- Fixed body of a 50 to 1 strain wave reducer; carries the ring teeth and the output bearing's outer track. Stations in mm from the flange's front face, output positive.
- Link: 20.5 H7 bore; two M2 screws pass through on a 25 circle, at 135 and 315 degrees.
- Motor adapter: 17 H7 bore, 1.5 deep; M2 screws at 45 and 225 degrees; O-ring 18 x 0.7 on its flat face.
- Cup: 100 teeth, module 0.127, 12.9 over tips, from -4.3 to 5.6. Enters round from the front, then spreads 0.127 a side at -3.0.
- Hub: 12.6 across, 14 beyond 9.2.
- 27 balls of 1.5 on a 13 circle at 7.0, fed in after the hub. At 31 degrees a plug (head 2.65 x 0.8, shank 2.09 x 1.54) and an M3 x 0.25 x 1.4 screw close their way.
- Shield: 18.03 across, from 9.7.
- Loads: 0.9 N m; 100 N sideways at 18.25; 300 N inward.
- 1,500 a year.

Teeth and track must share one axis, so both are cut in a single piece of tempered 42CrMo4, turned from bar. The 102 teeth are broached. Their tips stand at 12.92 mm, so the round cup just passes, and between their chamfers they bear 0.9 mm each side of the spreading plane. A 15.5 mm recess behind them gives the broach its run-out.

The track is a pointed arch of 0.8 mm radii, which touches each ball at two points, at 45 degrees, and so takes thrust both ways and tilt. It is induction hardened and ground.

Balls enter through a slot of 2.1 x 1.55 mm. Above it, a flat ledge 7.7 mm from the axis carries the plug's head, 0.4 mm outside the track, so the screw doesn't press on the track itself. The slot sits 0.1 mm off centre, and the plug fits one way only.

The flange is 22 mm square and 3 mm thick. Its O-ring groove is 0.55 mm deep, which squeezes the 0.7 mm cord by a fifth.

The model, in CadQuery:

```python
"""Housing. Body, flange, circular spline and outer raceway in one piece. Origin: the flange's front face."""

from math import cos, radians, sin, sqrt
import cadquery as cq

FLANGE_SIDE = 22
FLANGE_D = 29
FLANGE_T = 3
BAND_D = 20.5  # h7, locates the gearhead in the robot's link
BAND_L = 1.7
BAND_STEP = 0.3
BODY_D = 20
BODY_L = 11.7
EDGE, FINE_EDGE = 0.2, 0.1
ROOT_R = 0.2
LEAD_IN = 0.3
CORNER_CIRCLE = 25
MOUNT_HOLE = 2.2  # clearance for M2
MOUNT_ANGLES = (135, 315)
ADAPTER_ANGLES = (45, 225)  # tapped M2 for the motor adapter
PILOT_D = 17  # h7, centres the motor adapter
PILOT_L = 1.5
REAR_Z = -FLANGE_T - PILOT_L
O_GROOVE_D, O_GROOVE_W, O_GROOVE_DEPTH = 18.2, 1, 0.55  # the ring is stretched onto the inner wall
M2 = 2
RATIO = 50
CUP_TEETH = 2 * RATIO
RING_TEETH = CUP_TEETH + 2
CUP_TIP_D = 12.9
RING_TIP_D, RING_ROOT_D = CUP_TIP_D + 0.02, 13.3  # the round cup slides straight through the ring's tips
RING_ROOT_R, RING_LEAN, RING_FLANK_R = 0.077, 5, 0.3  # a space's root, and the arched flank that leaves it; no backlash
RING_TEETH_L, RING_MOUTH_SINK = 2.7, 0.6  # between their two chamfers the teeth bear 0.9 each side of the plane where the cup is spread
RELIEF_D = 18  # grease room round the cup
RELIEF_FROM_Z, RELIEF_TO_Z = 0, 4.7
RELIEF_CORNER = 0.5
RUN_OUT_D = 15.5  # run-out of the ring's teeth
LAND_D = 13.4
LAND_TO_Z = 8.8
FRONT_ROOM_D = 15
RACE_Z = 7
BALL_D = 1.5
BALL_CIRCLE = 13
RACE_R = 0.8  # each flank of the pointed arch touches the ball at 45 degrees
RACE_OFFSET = (RACE_R - BALL_D / 2) / sqrt(2)
LOAD_ANGLE = 31
LOAD_SINK_D = 4
LOAD_SCREW_D, LOAD_SCREW_R = 3, 9.9
LOAD_SCREW_L, LOAD_PITCH = 1.4, 0.25  # four turns of a fine thread in the thin wall
LOAD_CORE = LOAD_SCREW_D - LOAD_PITCH
SLOT_L, SLOT_W, SLOT_CORNER = 2.1, BALL_D + 0.05, 0.5  # its long sides cross the track squarely, and their edges are honed
SLOT_OFFSET = 0.1  # toward the output, so that the plug goes in one way only
PLUG_BACK_R = LOAD_SCREW_R - LOAD_SCREW_L
PLUG_HEAD_L = 0.8
LEDGE_R = PLUG_BACK_R - PLUG_HEAD_L
LOAD_THREAD_R = PLUG_BACK_R - 0.4
SHIELD_SEAT_D = 18
SHIELD_Z = 9.7


def polar(r, angle):
    return r * cos(radians(angle)), r * sin(radians(angle))


def half_section(*corners):
    """The half section of a turned piece through (diameter, z) corners."""
    return cq.Workplane("XZ").polyline([(d / 2, z) for d, z in corners]).close()


def rims(piece, *places):
    """The round edges about Z at these (diameter, z)."""
    return piece.edges("%CIRCLE").filter(
        lambda e: any(abs(e.radius() - d / 2) < 1e-4 and (e.arcCenter() - cq.Vector(0, 0, z)).Length < 1e-4
                      for d, z in places))


def raceway(x, z):
    """The ball track's section about (x, z): four arcs that make two pointed arches."""
    tip = sqrt(RACE_R**2 - RACE_OFFSET**2) - RACE_OFFSET
    touch = BALL_D / 2 / sqrt(2)
    return (
        cq.Workplane("XZ")
        .moveTo(x + tip, z)
        .threePointArc((x + touch, z + touch), (x, z + tip))
        .threePointArc((x - touch, z + touch), (x - tip, z))
        .threePointArc((x - touch, z - touch), (x, z - tip))
        .threePointArc((x + touch, z - touch), (x + tip, z))
        .close()
    )


def ring_tooth_space():
    """One tooth space of the circular spline; it lies on X."""
    root_x = RING_ROOT_D / 2 - RING_ROOT_R
    flank_x, flank_y = polar(RING_ROOT_R + RING_FLANK_R, 90 - RING_LEAN)
    (x0, y0), (x1, y1), (x2, y2) = [
        (root_x + flank_x + dx, flank_y + dy)
        for dx, dy in (polar(RING_FLANK_R, 270 - RING_LEAN - turn) for turn in (0, 15, 30))
    ]
    return (
        cq.Workplane("XY", origin=(0, 0, REAR_Z))
        .moveTo(x2, -y2)
        .threePointArc((x1, -y1), (x0, -y0))
        .threePointArc((RING_ROOT_D / 2, 0), (x0, y0))
        .threePointArc((x1, y1), (x2, y2))
        .close()
        .extrude(RING_TEETH_L)
    )


def loading_plane(r):
    """Across the loading hole at radius r: its Z points outward, its X along the gear's axis."""
    return cq.Plane(origin=(*polar(r, LOAD_ANGLE), RACE_Z), xDir=(0, 0, 1), normal=(*polar(1, LOAD_ANGLE), 0))


teeth_end = REAR_Z + RING_TEETH_L

# Square flange with turned corners
housing = (
    cq.Workplane("XY")
    .rect(FLANGE_SIDE, FLANGE_SIDE)
    .extrude(-FLANGE_T)
    .intersect(cq.Workplane("XY").circle(FLANGE_D / 2).extrude(-FLANGE_T))
    .faces("|Z")
    .edges()
    .chamfer(EDGE)
)
for angles, d in ((MOUNT_ANGLES, MOUNT_HOLE), (ADAPTER_ANGLES, M2)):
    housing = housing.pushPoints([polar(CORNER_CIRCLE / 2, angle) for angle in angles]).hole(d)
    housing = housing.edges("%CIRCLE").filter(lambda e: abs(e.radius() - d / 2) < 1e-4).chamfer(EDGE)

# Rear pilot, locating band and body
housing = housing.union(
    half_section((0, REAR_Z), (PILOT_D, REAR_Z), (PILOT_D, 0), (BAND_D, 0), (BAND_D, BAND_L),
                 (BODY_D, BAND_L + BAND_STEP), (BODY_D, BODY_L), (0, BODY_L))
    .revolve(360, (0, 0, 0), (0, 1, 0))
)
housing = rims(housing, (BAND_D, 0)).fillet(ROOT_R)

# Tooth bore, grease room, bearing land and shield seat
housing = housing.cut(
    half_section(
        (0, REAR_Z), (RING_TIP_D, REAR_Z), (RING_TIP_D, teeth_end), (RUN_OUT_D, teeth_end), (RUN_OUT_D, RELIEF_FROM_Z),
        (RELIEF_D, RELIEF_FROM_Z), (RELIEF_D, RELIEF_TO_Z), (LAND_D, RELIEF_TO_Z), (LAND_D, LAND_TO_Z),
        (FRONT_ROOM_D, LAND_TO_Z), (FRONT_ROOM_D, SHIELD_Z), (SHIELD_SEAT_D, SHIELD_Z), (SHIELD_SEAT_D, BODY_L),
        (0, BODY_L))
    .revolve(360, (0, 0, 0), (0, 1, 0))
)
housing = rims(housing, (BODY_D, BODY_L)).chamfer(EDGE)
housing = rims(housing, (SHIELD_SEAT_D, BODY_L)).chamfer(FINE_EDGE)
housing = rims(housing, (PILOT_D, REAR_Z), (RING_TIP_D, teeth_end), (LAND_D, LAND_TO_Z)).chamfer(LEAD_IN)
housing = rims(housing, (RING_TIP_D, REAR_Z)).chamfer(RING_MOUTH_SINK)
housing = rims(housing, (RELIEF_D, RELIEF_FROM_Z), (RELIEF_D, RELIEF_TO_Z)).chamfer(RELIEF_CORNER)

# O-ring groove in the rear face
housing = housing.cut(
    cq.Workplane("XY", origin=(0, 0, -FLANGE_T))
    .circle(O_GROOVE_D / 2 + O_GROOVE_W)
    .circle(O_GROOVE_D / 2)
    .extrude(O_GROOVE_DEPTH)
)

# Circular spline
space = ring_tooth_space().val()
housing = housing.cut(
    cq.Workplane("XY").polarArray(0, 0, 360, RING_TEETH).eachpoint(lambda loc: space.moved(loc))
)

# Outer raceway, the plug's tapped hole and ledge, and the slot that the balls go in by
housing = housing.cut(raceway(BALL_CIRCLE / 2, RACE_Z).revolve(360, (0, 0, 0), (0, 1, 0)))
housing = (
    housing.copyWorkplane(cq.Workplane(loading_plane(BODY_D / 2)))
    .pushPoints([(0, 0)])
    .cskHole(LOAD_SCREW_D, LOAD_SINK_D, 90, BODY_D / 2 - LOAD_THREAD_R)
    .pushPoints([(0, 0)])
    .hole(LOAD_CORE, BODY_D / 2 - LEDGE_R)
)
slot = cq.Sketch().push([(SLOT_OFFSET, 0)]).rect(SLOT_L, SLOT_W).reset().vertices().fillet(SLOT_CORNER)
housing = housing.cut(
    cq.Workplane(loading_plane(LEDGE_R)).placeSketch(slot).extrude(BALL_CIRCLE / 2 - LEDGE_R)
)

result = housing
```
